The landing gear of a drone has a left and a right leg plate at each end, and this piece ties their tops together. Coordinates are (distance from the centre line, height above ground), in mm. M3 bolts pass through both legs at (±44, 299), (±63, 257) and (±44, 260). A hub plate lies above, at height 318. The camera is fitted from the front, passing under this piece, so leave the space within 185 mm of (0, 61) free. In a hard landing each foot, 200 mm out, is pushed up with 85 N, which bends the joint in its own plane. At one end of the aircraft a cable connector, 18 mm wide, is taped to the inner face, centred 22 mm left of the centre line. A 2.5 mm cable tie at height 260 backs up the tape. It lives outdoors. 200 a year, as cheaply and lightly as the load allows.

A landing bends this plate by about 85 × (200 − 44) = 13,300 N mm. At the middle it is 62 mm deep, so at 2 mm thick the stress is 13,300 / (2 × 62² / 6) = 10 MPa. Phenolic laminate bears that easily, costs little and is light, so metal gains nothing here. It is routed from sheet.

The lower edge is an arc of 194 mm radius about (0, 61), which keeps the camera's opening free. The top edge is at height 317, just under the hub. The ends stop 73 mm out, which leaves 8 mm of laminate beside the outermost bolts. Corners are rounded to 3 mm.

Six 3.4 mm holes take the bolts. Two more, 19 mm apart, pass the tie on either side of the connector. Both ends of the aircraft get the same plate, so one program serves. No other bolt, tie or cable passes through the plate, so these eight holes are all it has: any more would only add work.

The part in build123d (millimetres):

```python
"""Bridge."""

from build123d import *

THIN = 2
CLEAR = {2: 2.2, 2.5: 2.7, 3: 3.4, 4: 4.5}  # clearance holes
ARM_Z = 333
TIE_T = 1
TIE_SLOT = (6, 3.4)
ARCH_R, ARCH_Z = 194, 61
LEG_SHOULDER = (154, 258)
LEG_TOP = (50, 317)
BRIDGE_W = 146
BRACKET_BOLT, BRIDGE_BOLTS = (44, 299), [(63, 257), (44, 260)]
VIDEO_PLUG = (18, 12, 22)
VIDEO_PLUG_X = -22
VIDEO_TIE_Z = 260


def both_sides(*points):
    return [(side * x, y) for side in (1, -1) for x, y in points]


def outline(points):
    """A polygon that faces up, whichever way round its corners are listed."""
    area = sum(a[0] * b[1] - a[1] * b[0] for a, b in zip(points, [*points[1:], points[0]]))
    with BuildSketch() as shape:
        Polygon(*(points if area > 0 else points[::-1]), align=None)
    return shape.sketch


with BuildPart() as bridge:
    with BuildSketch() as shape:
        add(outline([(LEG_SHOULDER[0], ARCH_Z), LEG_SHOULDER, LEG_TOP, (-LEG_TOP[0], LEG_TOP[1]), (-LEG_SHOULDER[0], LEG_SHOULDER[1]), (-LEG_SHOULDER[0], ARCH_Z)]))
        Rectangle(BRIDGE_W, 2 * ARM_Z, mode=Mode.INTERSECT)
        with Locations((0, ARCH_Z)):
            Circle(ARCH_R, mode=Mode.SUBTRACT)
        fillet(shape.vertices(), 3)
        with Locations(*both_sides(BRACKET_BOLT, *BRIDGE_BOLTS)):
            Circle(CLEAR[3] / 2, mode=Mode.SUBTRACT)
        with Locations((VIDEO_PLUG_X, VIDEO_TIE_Z)), GridLocations(VIDEO_PLUG[0] + TIE_T, 0, 2, 1):  # for the video connector's tie
            Circle(TIE_SLOT[1] / 2, mode=Mode.SUBTRACT)
    extrude(amount=THIN)

result = bridge.part
```
